A lithium pouch cell in a toy that falls off walls needs a lid over its well. 100,000 a year.

Datum: the middle of the well, at the top of its walls. There the well is 14.8 x 30.3 mm inside, with corners of 0.9 mm radius, and its walls are 0.9 mm thick. A boss of 3.5 mm stands on each long side at x ±9.6, level with the walls, with a hole 1.35 mm wide and 5.6 mm deep. The cell's top lies 1 mm below the walls, and it may swell by that much. Its wires leave through a notch in one end wall, 2.4 mm deep. The lid must keep hard parts off the pouch in a fall, and come off for service.

The lid has to be stiff, light and removable, and have nothing sharp toward the pouch. I mould it in ABS as a flat plate, 16.4 x 31.9 mm and 1.2 mm thick.

A lip runs round underneath, just inside the well's walls. It is only 0.5 mm deep, so it stays 0.5 mm above the cell's border and leaves the middle its full 1 mm to swell. Its outer side leans by 20 degrees, so the lid finds its place as it is laid on. The lip also covers only the top of the wire notch and leaves the leads free. Left square, its two lower edges would be sharp toward the pouch, only 0.5 mm above its border. So I round both to 0.3 mm all the way round; of the lip's 0.9 mm width at its tip, 0.4 mm stays flat between them.

A rounded ear on each side carries a 1.9 mm hole for a 1.7 mm tapping screw into the boss. Everything draws in one direction, so the mould needs no slides.

The model, in FreeCAD:

```python
"""Cell cover. The lid of the cell's well; z = 0 lies on the walls, and a lip inside them locates it."""

import math
import FreeCAD as App
import Part
from FreeCAD import Vector

WALL = 0.9  # of the ABS mouldings
FREE = 1.9
BOSS = 3.5
CELL_SIZE = (14, 29.5, 7)
WELL_PLAY = 0.3
WELL_LID = 1.2
WELL_SCREW_X = 9.6


def slot(a, b, width, z0, z1):
    """A round-ended slot along x between the centres a and b, with a on the low side."""
    r = width / 2
    p, q = Vector(a[0], a[1] - r, z0), Vector(b[0], b[1] - r, z0)
    s, t = Vector(b[0], b[1] + r, z0), Vector(a[0], a[1] + r, z0)
    edges = [
        Part.LineSegment(p, q).toShape(),
        Part.Arc(q, Vector(b[0] + r, b[1], z0), s).toShape(),
        Part.LineSegment(s, t).toShape(),
        Part.Arc(t, Vector(a[0] - r, a[1], z0), p).toShape(),
    ]
    return Part.Face(Part.Wire(edges)).extrude(Vector(0, 0, z1 - z0))


def hull(circles, grow, z):
    """The outline that a band takes round the corner circles (x, y, radius) of a rounded rectangle."""
    def spot(c, degrees):
        a = math.radians(degrees)
        return Vector(c[0] + (c[2] + grow) * math.cos(a), c[1] + (c[2] + grow) * math.sin(a), z)

    edges = []
    for i, c in enumerate(circles):
        after = circles[(i + 1) % 4]
        start = 90 * i - 90
        edges.append(Part.Arc(spot(c, start), spot(c, start + 45), spot(c, start + 90)).toShape())
        edges.append(Part.LineSegment(spot(c, start + 90), spot(after, start + 90)).toShape())
    return Part.Wire(edges)


def corners(half_x, half_y, radius):
    """The corner circles of a rounded rectangle."""
    return [(i * (half_x - radius), k * (half_y - radius), radius) for i, k in ((1, -1), (1, 1), (-1, 1), (-1, -1))]


WELL_SPOTS = [(side * WELL_SCREW_X, 0) for side in (-1, 1)]  # from the cell's middle
WELL = corners(CELL_SIZE[0] / 2 + WELL_PLAY, CELL_SIZE[1] / 2 + WELL_PLAY, 0.8)

x, y = (size / 2 + WELL_PLAY - WALL - 0.2 for size in CELL_SIZE[:2])

plate = Part.Face(hull(WELL, WALL, 0)).extrude(Vector(0, 0, WELL_LID))
ears = slot(*WELL_SPOTS, BOSS + 1, 0, WELL_LID)

lip = Part.makeLoft([hull(WELL, 0, 0), hull(WELL, -0.5 * math.tan(math.radians(20)), -0.5)], True, True)
lip = lip.cut(Part.makeBox(2 * x, 2 * y, 1.6, Vector(-x, -y, -1)))

cover = plate.fuse(ears).removeSplitter().fuse(lip).removeSplitter()

# the lip has no sharp edge toward the pouch
cover = cover.makeFillet(0.3, [e for e in cover.Edges if e.CenterOfMass.z < -0.49])

for at in WELL_SPOTS:
    cover = cover.cut(Part.makeCylinder(FREE / 2, 3, Vector(*at, -1)))

result = cover
Part.show(result)
```
